Two brass outlets of a plasma cutter, for torch and work lead, pass through its earthed front panel. This part insulates each of them at the front. Distances count forward from the panel's front face.

- Panel: 1 mm steel. The hole is a 20.8 mm square, its corners cut by a 25.4 mm circle.
- Outlet: a hexagon 17 mm across flats lies between 12 and 24 mm, with an M12 stud behind it.
- An insulating backer behind the panel sends a sleeve, 16 mm in diameter, forward round the stud to 7 mm. Its recess leaves 1 mm of depth behind the panel, 25.4 mm wide.
- At the torch's outlet a grip's skirt turns round the part from 10 mm outward. Its bore narrows from 28.2 to 27.4 mm at 25.5 mm.
- The outlet must not turn under 4 N m.
- Ignition pulses are estimated at 9 kV: keep at least 11 mm between brass and panel, through air or along surfaces.
- The brass carries 40 A and gets warm.
- 8,000 a year.

The bush has to insulate and also hold the outlet against turning, next to warm brass. Compression-moulded phenolic stays rigid there, where a thermoplastic could creep.

A hexagonal pocket, 12 mm deep, takes the outlet flush. It narrows from 17.6 to 17.2 mm across flats, so the hexagon fits closely at the floor. Behind the panel face a spigot, 20.5 mm square with rounded corners, keys into the hole. Shared by four flats, 4 N m gives 4,000 / (4 x 7.1) = 140 N on each. The spigot is 1.5 mm long, so it passes the sheet and ends inside the backer's recess.

From the rear a 9 mm deep bore takes the backer's sleeve. A spark from the stud must go round the sleeve's tip, back along it and past the spigot: 1.8 + 8.5 + 2 + 0.5 = 12.8 mm. In front it has the full 24 mm of the body to cross.

The body tapers from 28 to 26.6 mm, which releases it from the mould and leaves 0.4 mm to the turning skirt.

CAD program (CadQuery, mm):

```python
"""Socket bush. It insulates an outlet from the panel; a square outside and a hexagon inside keep the outlet from turning."""

from math import cos, radians, tan
import cadquery as cq

BUSH_D = 28
BUSH_L = 24
BUSH_SPIGOT = 25
BUSH_FLATS = 20.5
STUD_AF = 17
STUD_HEX_L = 12
STUD_THREAD = 12
BUSH_SPIGOT_L, BACKER_SLEEVE_D, BACKER_SLEEVE_L = 1.5, 16, 8
BUSH_TAPER = 0.7


def drill(d, start, depth, draft=0):
    """A round cutter from a height on the axis upwards, narrowing by the draft."""
    return cq.Workplane(
        obj=cq.Solid.makeCone(d / 2, d / 2 - depth * tan(radians(draft)), depth, cq.Vector(0, 0, start))
    )


spigot = (
    cq.Workplane("XY")
    .circle(BUSH_SPIGOT / 2)
    .extrude(-BUSH_SPIGOT_L)
    .intersect(cq.Workplane("XY").rect(BUSH_FLATS, BUSH_FLATS).extrude(-BUSH_SPIGOT_L))
)

body = (
    cq.Workplane("XZ")
    .polyline([(0, 0), (BUSH_D / 2, 0), (BUSH_D / 2 - BUSH_TAPER, BUSH_L), (0, BUSH_L)])
    .close()
    .revolve(360, (0, 0), (0, 1))
    .faces(">Z")
    .edges()
    .fillet(1.5)
)

result = (
    body.union(spigot)
    .copyWorkplane(cq.Workplane("XY", origin=(0, 0, BUSH_L)))
    .polygon(6, (STUD_AF + 0.6) / cos(radians(30)))
    .cutBlind(-STUD_HEX_L, taper=1)
    .cut(drill(BACKER_SLEEVE_D + 0.4, -BUSH_SPIGOT_L, BACKER_SLEEVE_L + 1, draft=1))
    .cut(drill(STUD_THREAD + 0.2, BACKER_SLEEVE_L - BUSH_SPIGOT_L, BUSH_L, draft=-1))
)
```
